We need 2,400 covers a year, eight for each robot. Each closes a tapered roller bearing in the cheek of a cast fork and holds the bearing's outer ring in place.

Depths are from the cheek's machined face. The bore is 80 mm. The outer ring's back lies 12.7 mm down, and a shim about 1 mm thick, chosen at assembly, goes between ring and cover to set the preload. The bearing's cage needs a clear 73 mm inside that ring. The pivot pin ends 13.5 mm down. The face is at least 124 mm across, with four M6 threads, 13 mm deep, on a 100 mm circle at 45°.

The bearing pushes outward with about 4 kN. Grease must be pumped in from outside through an M10 thread, closed by a plug. Cables and other links pass close by, so screw heads may not stand out.

The cover is both a lid and the bearing's abutment, so its spigot sets the preload: 12.7 mm less the 1 mm shim leaves 11.7 mm. It is turned to 79.95 mm for the bore and hollowed to 73 mm to clear the cage. That leaves a rim about 3.5 mm wide; its outer edge is chamfered by 0.5 mm, so 3 mm of it presses on the shim.

C45 is stiff enough to keep the preload, and turning gives spigot length and flange seat in one clamping.

The flange is 120 × 6 mm. Four countersunk M6 screws lie flush and share the 4 kN, 1 kN each.

The middle is a web 9.5 mm thick, enough for the M10 grease thread. Its inner side is 5 mm below the cheek's face, so 8.5 mm stay free over the pin's end for grease. Outside, the web lies 1.5 mm below the flange's face. That wouldn't hide a screw plug with a head: 4 mm high, it would stand 2.5 mm out, where cables pass. So a headless M10 plug, 8 mm long, closes the thread. Turned in to 1 mm below the web's outer side, it lies wholly within the web and ends 0.5 mm short of the inner side. A coat on its thread, renewed after each greasing, seals it and keeps it from working loose. The model below shows only the cover.

The model, in FreeCAD:

```python
"""Pivot cover."""

import math

import FreeCAD as App
import Part
from FreeCAD import Vector

BEARING_D = 80
BEARING_W = 24
COLLAR_T = 4
NILOS_T = 0.3
SHIM_T = 1
ABUTMENT = 73  # bore of shim and cover behind a cup, clear of the cage
FORK_GAP = 5
CHEEK = 36
COVER_D = 120
COVER_T = 6
COVER_PCD = 100


def polar(r, angle):
    return (r * math.cos(math.radians(angle)), r * math.sin(math.radians(angle)))


def circle(pcd, count, start=0):
    return [polar(pcd / 2, start + 360 * k / count) for k in range(count)]


def lathe(profile):
    """A body of revolution about Z from (diameter, z) around its half section."""
    points = [Vector(d / 2, 0, z) for d, z in profile]
    section = Part.Face(Part.makePolygon(points + points[:1]))
    return section.revolve(Vector(0, 0, 0), Vector(0, 0, 1), 360)


EDGE = 0.5  # outer corners are chamfered
CLEAR = 6.6
SINK = 13.5

COVER_SPIGOT = FORK_GAP + CHEEK - COLLAR_T - NILOS_T - BEARING_W - SHIM_T
SPIGOT_D = BEARING_D - 0.05
PIVOT_COVER = [
    (SPIGOT_D - 2 * EDGE, -COVER_SPIGOT),
    (SPIGOT_D, -COVER_SPIGOT + EDGE),
    (SPIGOT_D, 0),
    (COVER_D - 2 * EDGE, 0),
    (COVER_D, EDGE),
    (COVER_D, COVER_T - EDGE),
    (COVER_D - 2 * EDGE, COVER_T),
    (73, COVER_T),
    (70, COVER_T - 1.5),
    (0, COVER_T - 1.5),
    (0, -5),
    (ABUTMENT, -5),
    (ABUTMENT, -COVER_SPIGOT),
]
COVER_PORT = COVER_T - 1.5  # closed by a headless plug, 8 long, that lies within the web

# screws
screw = lathe([
    (0, -COVER_T - 1),
    (CLEAR, -COVER_T - 1),
    (CLEAR, (CLEAR - SINK) / 2),
    (SINK, 0),
    (0, 0),
])
holes = [screw.translated(Vector(x, y, COVER_T)) for x, y in circle(COVER_PCD, 4, 45)]

# grease port
port_depth = COVER_T + 6.5
holes.append(Part.makeCylinder(10 / 2, port_depth + 2, Vector(0, 0, COVER_PORT - port_depth)))

result = lathe(PIVOT_COVER).cut(holes)
Part.show(result)
```
